The gearbox of this chair actuator splits in the plane of its lead screw. We need the half away from the motor, 60,000 a year.

Measure x from the seam into your half, y from the chair's pin along the screw, z up from the screw's axis. A 10 mm pin passes at y 0, z 0; you provide half of a 26 mm clevis with an 8 mm slot. A 37 x 12 mm bearing sits at y 24.5 to 36.5 and shares 3,000 N between the halves, 5,600 in a stall. The motor's worm crosses at y 49, z 22.3 and takes about 90 N sideways at x 0. Its 5 mm tip reaches x 21.5 and runs in a bush 8 mm across and 8 long. The wheel it drives turns with the screw: its rim, 38.5 mm across, lies at y 45.2 to 55.2, and its hub, 22.5 mm across at most, runs from y 37.8 to 61, with a 26 mm cross pin at y 58. Two 1.8 mm wires rise to the motor at y 60.5 and must keep off the wheel.

The other half has 8 mm screw bosses at (y, z) 20.5, 17; 40.5, ±17; 40.5, 45; 79.5, -19.5; 79.5, 28; and for the foot at 20.5, -17. Those at 40.5, 45 and at y 79.5 carry spigots 5.6 mm across and 1.5 high. The foot comes from the rear, with a 3 mm tab that lies on your outer face and a key 8.8 mm wide that reaches 3.5 mm into it round the foot's screw. The screws are 3.9 mm, with heads 7.4 mm across and 3.2 high, and enter from your side. The track, 33 mm wide from z -13.5 to 22.5, leaves at the front, with a 3 mm flange from y 65.5. No screw head may stand proud: the upholstery lies close.

The cover shares the thrust and supports the free end of the worm. PA6-GF30, injection moulded, gives stiff 2.5 mm walls with the bearing's ribs and the half clevis in one piece.

Without support at its tip, the worm would overhang its motor and bend away from the wheel under load. So a 13 mm boss rises from the floor and holds the bush with a light press, in a 7.95 mm bore. Webs tie this boss to a nearby wall and to a screw boss.

Counterbores 9 mm wide and 3.5 mm deep sink the six cover screws. Pads behind them keep material under the heads. The foot's counterbore is open to the rear, so the foot can slide in and key there. The key fills it, so the head of the foot's screw bears on the tab and stands 3.2 mm proud, which the brief forbids. The foot must change: a countersunk screw, in a tab 2 mm higher, since the tab now ends only 3.5 mm above the screw's axis. The front lower one breaks out through the edge, because its screw sits close to the corner. Three shallow sockets in the seam take the other half's spigots.

The part in build123d (millimetres):

```python
"""Gear cover.

The model's x runs along the screw from the chair's pin (the brief's y), and its y runs up from the screw's axis (the brief's z).
The seam is at z 0. The half is built toward +z and mirrored at the end, so the brief's x is the finished cover's -z.
Names with _X, _Y and _Z keep the brief's axes.
"""

import functools
import math
from build123d import *

DRAFT = 0.5
FIT = 0.1  # a side, where one moulding locates another
INSIDE_R, ROOT_R = 0.8, 0.5  # inside corners of the mouldings, and the roots of their ribs
MODULE = 1.25
TEETH = 28
SHIFT = 0.25  # modules
WORM_D = 8.5
HELIX = math.degrees(math.asin(MODULE / WORM_D))
WHEEL_D = TEETH * MODULE / math.cos(math.radians(HELIX))
WORM_TIP_D = 5
TIP_BUSH_D = 8
TIP_BUSH_L = 8
MOTOR_Y, MOTOR_Z = 49, (WORM_D + WHEEL_D) / 2 + SHIFT * MODULE
HALF_W = 25
WALL = 2.5
FLOOR = HALF_W - WALL
REAR_Y, FRONT_Y = 15, 87.5
BOTTOM_Z, CREASE_Z, SHOULDER_Z = -25, 33.5, 45
CROWN_R = 32.8
HEEL_R, TOE_R, SHOULDER_R = 5, 6, 7
EDGE_R = 2.5
REAR_BEVEL = 2.5
OUTLET_D, OUTLET_ANGLE = 8.5, 139  # spare outlet for a lead at the rear
SEAT_SCREW_Y, SEAT_SCREW_Z = (20.5, 40.5), 17
TRACK_SCREW_Y, TRACK_SCREW_Z = 79.5, (-19.5, 28)
CROWN_SCREW = (SEAT_SCREW_Y[1], 45)
FOOT_SCREW = (SEAT_SCREW_Y[0], -SEAT_SCREW_Z)
COVER_SCREWS = [(SEAT_SCREW_Y[0], SEAT_SCREW_Z), *[(TRACK_SCREW_Y, z) for z in TRACK_SCREW_Z], *[(SEAT_SCREW_Y[1], side * SEAT_SCREW_Z) for side in (-1, 1)], CROWN_SCREW]
SPIGOTS = [*COVER_SCREWS[1:3], CROWN_SCREW]  # the bosses that align the halves
COVER_CLEAR_D = 4.3
SINK_D, SINK_DEPTH, TOE_ANGLE = 9, 3.5, -60
BOSS_D, SPIGOT_D, SPIGOT_H = 8, 5.6, 1.5
RIB, WEB = 2, 2.6  # a web ties each boss to its wall
CRADLE_RIBS, CRADLE_RIB_PITCH, CRADLE_END_Y, CRADLE_BORE, CRADLE_WALL = 3, 7.5, 43, 25, 1.5
TIP_BOSS_D, TIP_BOSS_X = 13, 14
FENCE_Y, FENCE_Z = 56.2, 17.5  # a wall parts the wires' pocket from the gears
CLIP_Z, CLIP_GAP = 24.5, 2.2  # the wires are pressed into a slit behind it
PIN_D = 10
EAR_R, EAR_EDGE_R, EAR_LEAD_IN = 14, 1.5, 0.8
CLEVIS_W, CLEVIS_SLOT = 26, 8
EAR_WALL, EAR_SPOKE, EAR_SPOKES = 3, 2.4, 6
THRUST_BEARING = (12, 37, 12)
BEARING_Y = (sum(SEAT_SCREW_Y) - THRUST_BEARING[2]) / 2
SEAT_Y = BEARING_Y + THRUST_BEARING[2]
TRACK_Y = (68.5, 545)  # both ends sit in sockets
TRACK_W = 33
TRACK_TOP_Z = 22.5
TRACK_R = 4
TROUGH_Z, TROUGH_BEVEL = (-13.5, -2.5), 6.5
FLANGE_T = 3
SOCKET_WALL = 2
LOOP_Y = 60.5  # the motor's wires rise here, through the slit into their pocket
BASE = (Align.CENTER, Align.CENTER, Align.MIN)
SIDES = (-1, 1)
MOTOR = (MOTOR_Y, MOTOR_Z)
SLOPE = math.tan(math.radians(DRAFT))


def polar(centre, radius, angle):
    return centre[0] + radius * math.cos(math.radians(angle)), centre[1] + radius * math.sin(math.radians(angle))


CROWN_ANGLE = math.degrees(math.atan2(CROWN_SCREW[1] - MOTOR_Z, CROWN_SCREW[0] - MOTOR_Y))
FLANGE_SLOT = [face + side * (FIT + FLOOR * SLOPE) for face, side in zip((TRACK_Y[0] - FLANGE_T, TRACK_Y[0]), SIDES)]


def level(z):
    return Plane.XY.offset(z)


def span(x0, x1, y0, y1, radius=0, mode=Mode.ADD):
    """A rectangle between its edges, in the open sketch."""
    with Locations(((x0 + x1) / 2, (y0 + y1) / 2)):
        if radius:
            RectangleRounded(abs(x1 - x0), abs(y1 - y0), radius, mode=mode)
        else:
            Rectangle(abs(x1 - x0), abs(y1 - y0), mode=mode)


def corners(sketch, *points):
    return [sketch.vertices().sort_by_distance((*point, 0))[0] for point in points]


def round_corners(radius=INSIDE_R):
    """Rounds every corner of the pockets in the open sketch."""
    offset(amount=-radius)
    offset(amount=radius)


def extrude_drafted(part, amount, angle=DRAFT, mode=Mode.ADD):
    """Extrudes the part's open sketch with mould draft: it narrows as it leaves its plane."""
    solids = []
    for face, plane in zip(part.pending_faces, part.pending_face_planes):
        way = plane.z_dir * math.copysign(1, amount)
        solid = Solid.extrude(face, plane.z_dir * amount)
        solids.append(solid.draft([f for f in solid.faces() if abs(f.normal_at().dot(way)) < 0.5], Plane(plane.origin, z_dir=way), angle))
    part.pending_faces, part.pending_face_planes = [], []
    add(solids, mode=mode)


def gearbox_outline(inset=0):
    def tangent(point, side):
        dy, dz = point[0] - MOTOR_Y, point[1] - MOTOR_Z
        return polar(MOTOR, CROWN_R, math.degrees(math.atan2(dz, dy) + side * math.acos(CROWN_R / math.hypot(dy, dz))))

    crease, heel, toe, shoulder = (REAR_Y, CREASE_Z), (REAR_Y, BOTTOM_Z), (FRONT_Y, BOTTOM_Z), (FRONT_Y, SHOULDER_Z)
    with BuildSketch() as outline:
        with BuildLine():
            Polyline(tangent(crease, -1), crease, heel, toe, shoulder, tangent(shoulder, 1))
            ThreePointArc(tangent(shoulder, 1), polar(MOTOR, CROWN_R, 90), tangent(crease, -1))
        make_face()
        for corner, radius in ((heel, HEEL_R), (toe, TOE_R), (shoulder, SHOULDER_R)):
            fillet(corners(outline, corner), radius)
        if inset:
            offset(amount=-inset)
    return outline.sketch


def ear_outline(inset=0):
    with BuildSketch() as outline:
        Circle(EAR_R - inset)
        span(0, REAR_Y + WALL / 4 - inset, inset - EAR_R, EAR_R - inset)
    return outline.sketch


def track_notch(grow, y0, y1):
    """Half the track's way through a wall of the gearbox, opening toward the seam."""
    half, top, bottom = TRACK_W / 2 + grow, TRACK_TOP_Z + grow, TROUGH_Z[0] - grow
    bevel, opening = TROUGH_BEVEL + grow / 2, (half + 1) * SLOPE * 1.5
    with BuildPart() as notch:
        with BuildSketch(Plane.YZ.offset(y0)) as section:
            Polygon((bottom - opening, -1), (top + opening, -1), (top, half), (bottom + bevel, half), (bottom, half - bevel), align=None)
            fillet(corners(section, (top, half)), TRACK_R + grow)
        extrude(amount=y1 - y0)
    return notch.part


def gearbox_room():
    """The inside of either half, round its ribs and screw bosses."""
    race = THRUST_BEARING[1] / 2
    with BuildSketch() as ribs:
        for side in SIDES:  # the cradle traps the thrust bearing and leads its load to the ear
            span(REAR_Y, SEAT_SCREW_Y[1], side * (race - 1), side * (race + CRADLE_WALL))
        for y0, y1 in ((BEARING_Y - RIB, BEARING_Y + 0.2), (SEAT_Y - 0.2, SEAT_Y + WALL)):
            span(y0, y1, -race, race)
        for y0, y1 in ((REAR_Y, BEARING_Y - 1), (SEAT_Y + 1, CRADLE_END_Y)):
            with Locations(((y0 + y1) / 2, 0)), GridLocations(0, CRADLE_RIB_PITCH, 1, CRADLE_RIBS):
                Rectangle(y1 - y0, RIB)
        span(BEARING_Y, SEAT_Y, -RIB / 2, RIB / 2)
        with Locations(*COVER_SCREWS, FOOT_SCREW):
            Circle(BOSS_D / 2)
        with Locations(polar(CROWN_SCREW, BOSS_D / 2, CROWN_ANGLE)):
            Rectangle(BOSS_D / 2 + 1, WEB, rotation=CROWN_ANGLE)
        span(REAR_Y, FOOT_SCREW[0] + WEB / 2, BOTTOM_Z, -SEAT_SCREW_Z)
        span(SEAT_SCREW_Y[1] - WEB / 2, SEAT_SCREW_Y[1] + WEB / 2, BOTTOM_Z, -SEAT_SCREW_Z)
        span(TRACK_SCREW_Y, FRONT_Y, BOTTOM_Z, TRACK_SCREW_Z[0] + WEB / 2)
        span(TRACK_SCREW_Y, FRONT_Y, TRACK_SCREW_Z[1] - WEB / 2, TRACK_SCREW_Z[1] + WEB / 2)
        for face, side in zip(FLANGE_SLOT, SIDES):  # the slot for the track collar's flange
            span(face, face + side * RIB, BOTTOM_Z, TRACK_SCREW_Z[1])
        span(FLANGE_SLOT[0] - RIB, TRACK_SCREW_Y, TRACK_SCREW_Z[1] - RIB / 2, TRACK_SCREW_Z[1] + RIB / 2)
        span(FENCE_Y, FENCE_Y + RIB, FENCE_Z, MOTOR_Z + CROWN_R)
        for wall, side in zip((FENCE_Y, FLANGE_SLOT[0]), SIDES):  # the lips of the wires' slit
            span(wall, LOOP_Y + side * CLIP_GAP / 2, CLIP_Z, CLIP_Z + RIB)
    with BuildPart() as room:
        with BuildSketch():
            add(gearbox_outline(WALL))
            add(ribs.sketch, mode=Mode.SUBTRACT)
            round_corners()
        extrude_drafted(room, FLOOR)
        fillet(room.edges().group_by(Axis.Z)[-1], ROOT_R)
    return room.part


def ear():
    with BuildPart() as lug:
        with BuildSketch():
            add(ear_outline())
        extrude_drafted(lug, CLEVIS_W / 2)
        rim = lug.faces().sort_by(Axis.Z)[-1].edges().sort_by(Axis.X)[:-1]
        fillet(rim, EAR_EDGE_R)
        with BuildSketch(Plane.XZ):
            with Locations((-CLEVIS_SLOT / 2, 0)):  # the slot has a round root, and its full width at the mouth
                SlotOverall(2 * EAR_R + CLEVIS_SLOT, CLEVIS_SLOT)
        extrude(amount=EAR_R + 1, both=True, mode=Mode.SUBTRACT)
        with BuildSketch(Plane.XZ):  # lead-in for the chair's lug
            r, z = EAR_R + EAR_LEAD_IN, CLEVIS_SLOT / 2 - EAR_LEAD_IN
            Polygon((r - 3 * EAR_LEAD_IN, z), (r, z), (r, z + 3 * EAR_LEAD_IN), align=None)
        add(revolve(axis=Axis.Z, revolution_arc=180, mode=Mode.PRIVATE), rotation=(0, 0, 90), mode=Mode.SUBTRACT)
        with BuildSketch():  # cored from the slot
            add(ear_outline(EAR_WALL))
            Circle(PIN_D / 2 + EAR_WALL, mode=Mode.SUBTRACT)
            with PolarLocations(EAR_R, EAR_SPOKES):
                Rectangle(2 * EAR_R, EAR_SPOKE, mode=Mode.SUBTRACT)
        extrude_drafted(lug, CLEVIS_W / 2 - EAR_WALL, mode=Mode.SUBTRACT)
        Cylinder(PIN_D / 2 + FIT, CLEVIS_W, mode=Mode.SUBTRACT)
    return lug.part


@functools.cache
def gearbox_half():
    """What housing and cover share."""
    rear, front = FLANGE_SLOT
    with BuildPart() as half:
        with BuildSketch():
            add(gearbox_outline())
        extrude_drafted(half, HALF_W)
        fillet(half.faces().sort_by(Axis.Z)[-1].edges(), EDGE_R)
        add(gearbox_room(), mode=Mode.SUBTRACT)
        with BuildPart(mode=Mode.SUBTRACT) as bay:  # the cradle's ribs make room for the retaining screw and the wheel's hub
            with BuildSketch():
                add(gearbox_outline(WALL))
            extrude_drafted(bay, FLOOR)
            with Locations(Plane.YZ):
                Cylinder(CRADLE_BORE / 2, MOTOR_Y, align=BASE, mode=Mode.INTERSECT)
        with Locations(Plane.YZ.offset((BEARING_Y + SEAT_Y) / 2)):  # seat of the 6301 bearing
            Cylinder(THRUST_BEARING[1] / 2 + 0.02, THRUST_BEARING[2] + 2 * FIT, mode=Mode.SUBTRACT)
        add(track_notch(FIT, FRONT_Y - WALL - 1, FRONT_Y + 1), mode=Mode.SUBTRACT)
        add(track_notch(SOCKET_WALL + 2 * FIT, front - 1, front + RIB + 1), mode=Mode.SUBTRACT)
        add(track_notch(1, rear - RIB - 1, rear + 1), mode=Mode.SUBTRACT)
        with Locations(Plane((*polar(MOTOR, CROWN_R, OUTLET_ANGLE), 0), z_dir=(*polar((0, 0), 1, OUTLET_ANGLE), 0))):
            Cylinder(OUTLET_D / 2, 2 * WALL + 2, mode=Mode.SUBTRACT)
            with Locations((0, 0, -0.8)):
                Cone(OUTLET_D / 2, OUTLET_D / 2 + 1.5, 1.5, align=BASE, mode=Mode.SUBTRACT)
        add(ear())
    return half.part


def foot_notch(grow=0):
    """The foot screw's counterbore, open to the rear: it keys the foot."""
    with BuildSketch() as outline:
        with Locations(FOOT_SCREW):
            Circle(SINK_D / 2 + grow)
        span(REAR_Y - 1, FOOT_SCREW[0], FOOT_SCREW[1] - SINK_D / 2 - grow, FOOT_SCREW[1] + SINK_D / 2 + grow)
    return outline.sketch


def toe_notch(grow=0):
    """The counterbore at the front lower corner breaks out through the edge."""
    with BuildSketch() as outline:
        with Locations(polar((TRACK_SCREW_Y, TRACK_SCREW_Z[0]), SINK_D / 2, TOE_ANGLE)):
            Rectangle(SINK_D, SINK_D + 2 * grow, rotation=TOE_ANGLE)
    return outline.sketch


seat = HALF_W - SINK_DEPTH
with BuildPart() as cover:
    add(gearbox_half())
    with BuildSketch(level(seat - WALL)):  # pads behind the counterbores
        with Locations(*COVER_SCREWS, FOOT_SCREW):
            Circle(SINK_D / 2 + RIB)
        add(gearbox_outline(WALL / 2), mode=Mode.INTERSECT)
    extrude_drafted(cover, SINK_DEPTH + 0.3, -DRAFT)
    with BuildSketch(level(TIP_BOSS_X)):  # seat of the bush for the worm's tip, tied to the fence and the nearest boss
        with Locations(MOTOR):
            Circle(TIP_BOSS_D / 2)
        span(MOTOR_Y, FENCE_Y + RIB / 2, MOTOR_Z - TIP_BUSH_D / 2, MOTOR_Z + TIP_BUSH_D / 2)
        span(SEAT_SCREW_Y[1], MOTOR_Y, SEAT_SCREW_Z, MOTOR_Z)
    extrude_drafted(cover, FLOOR + 0.4 - TIP_BOSS_X, -DRAFT)
    with Locations((*MOTOR, TIP_BOSS_X)):
        Cylinder(TIP_BUSH_D / 2 - 0.025, TIP_BUSH_L, align=BASE, mode=Mode.SUBTRACT)
        Cylinder(WORM_TIP_D / 2 + 0.5, FLOOR - TIP_BOSS_X, align=BASE, mode=Mode.SUBTRACT)
        Cone(TIP_BUSH_D / 2 + 0.5, TIP_BUSH_D / 2 - 0.1, 0.6, align=BASE, mode=Mode.SUBTRACT)
    with BuildSketch(Plane.XZ.offset(-SEAT_SCREW_Z)):
        Polygon((REAR_Y - 1, HALF_W - REAR_BEVEL - 1.2), (REAR_Y + REAR_BEVEL + 1.2, HALF_W + 1), (REAR_Y - 1, HALF_W + 1), align=None)
    extrude(amount=2 * SEAT_SCREW_Z, mode=Mode.SUBTRACT)
    with BuildSketch(level(seat)):
        with Locations(*COVER_SCREWS):
            Circle(SINK_D / 2)
        add([toe_notch(), foot_notch()])
    extrude_drafted(cover, SINK_DEPTH + 1, -1, Mode.SUBTRACT)
    with Locations(*COVER_SCREWS, FOOT_SCREW):
        Cone(COVER_CLEAR_D / 2 + 0.15, COVER_CLEAR_D / 2 - 0.1, HALF_W, align=BASE, mode=Mode.SUBTRACT)
    with Locations(*SPIGOTS):
        Cone(SPIGOT_D / 2 + 0.07, SPIGOT_D / 2 - 0.03, SPIGOT_H + 0.3, align=BASE, mode=Mode.SUBTRACT)
    mirror(about=Plane.XY, mode=Mode.REPLACE)

result = cover.part
```
